Under the deck of a toy cart runs a plain 2 mm wire axle, turning slowly with a wheel on each end. Design what carries it.

- Datum: the flat seats under the deck, and the point on them midway above the axle.
- Seats: four, 4.2 mm across, at 17.5 mm to each side and 5 mm fore and aft. Two diagonal ones take ST2.2 x 7 screws.
- Axle: 8 mm below the seats.
- Behind it, a screw boss 5.6 mm across hangs 2.5 mm lower than the seats; its centre is 11 mm aft of the axle and 5 mm left of the middle.
- Wheels: they touch the floor 48 mm from the middle; their hubs begin at 43.5 mm.
- Two push-on collars, 5 mm across and 3 mm long, must be able to hold the axle endwise.
- The wire can take 590 N mm of bending.
- Load: a thumb on the battery puts 25 N on a wheel, or 28 N if it presses on the outer cell.
- Dry classroom, no lubrication.
- 50,000 pieces a year.

The wire is the weak member, so the bearings belong far apart. I use a U of 1 mm DC01, 58 mm wide, with the axle through a 2.3 mm hole in each tab. From tab to wheel leaves 19 mm: 25 N gives 475 N mm and 28 N gives 532 N mm, both inside the wire's 590. A U 52 mm wide would leave 22 mm; 28 N would then give 616 N mm, 26 too many, and the wire would take a slight set.

Plain holes in sheet are enough for a slow axle under a light toy. The collars go inside the tabs, where they don't lengthen the overhang.

The strip is 15 mm wide, which carries the holes 10 mm apart with 2.5 mm from centre to edge. It clears the boss behind it by 0.7 mm, so it can't be wider there. It has all four holes, although only two take screws. The tabs reach 11 mm, 3 mm past the axle's centre. A progressive die pierces, bends and cuts it; nickel plating follows.

The part in build123d (millimetres):

```python
"""Axle hanger, drawn upside down: z = 0 lies against the seats under the deck, and z points down to the axle."""

from build123d import *

SHEET_HOLE = 2.3  # clears a screw, and is a bearing for a rod
SHEET_CORNER = 1
HANGER_W, HANGER_H, HANGER_REACH, HANGER_T, HANGER_BEND, HANGER_DROP = 58, 15, 11, 1, 0.6, 8
HANGER_HOLES = [(-17.5, -5), (17.5, 5), (-17.5, 5), (17.5, -5)]  # about the axle; two diagonal ones take screws
LOW = (Align.CENTER, Align.CENTER, Align.MIN)


def bent_u(width, height, reach, thickness, bend):
    """A strip with both ends bent up; its web lies on z = 0."""
    with BuildPart() as strip:
        with BuildSketch(Plane.XZ) as section:
            Rectangle(width, reach, align=(Align.CENTER, Align.MIN))
            fillet(section.vertices().group_by(Axis.Y)[0], bend + thickness)
            with Locations((0, thickness + reach)):
                RectangleRounded(width - 2 * thickness, 2 * reach, bend, mode=Mode.SUBTRACT)
        extrude(amount=height / 2, both=True)
        fillet(strip.edges().filter_by(Axis.X).group_by(Axis.Z)[-1], SHEET_CORNER)
    return strip.part


with BuildPart() as hanger:
    add(bent_u(HANGER_W, HANGER_H, HANGER_REACH, HANGER_T, HANGER_BEND))
    with Locations(*HANGER_HOLES):
        Cylinder(SHEET_HOLE / 2, HANGER_T, align=LOW, mode=Mode.SUBTRACT)
    with Locations((0, 0, HANGER_DROP)):
        Cylinder(SHEET_HOLE / 2, HANGER_W, rotation=(0, 90, 0), mode=Mode.SUBTRACT)

result = hanger.part
```
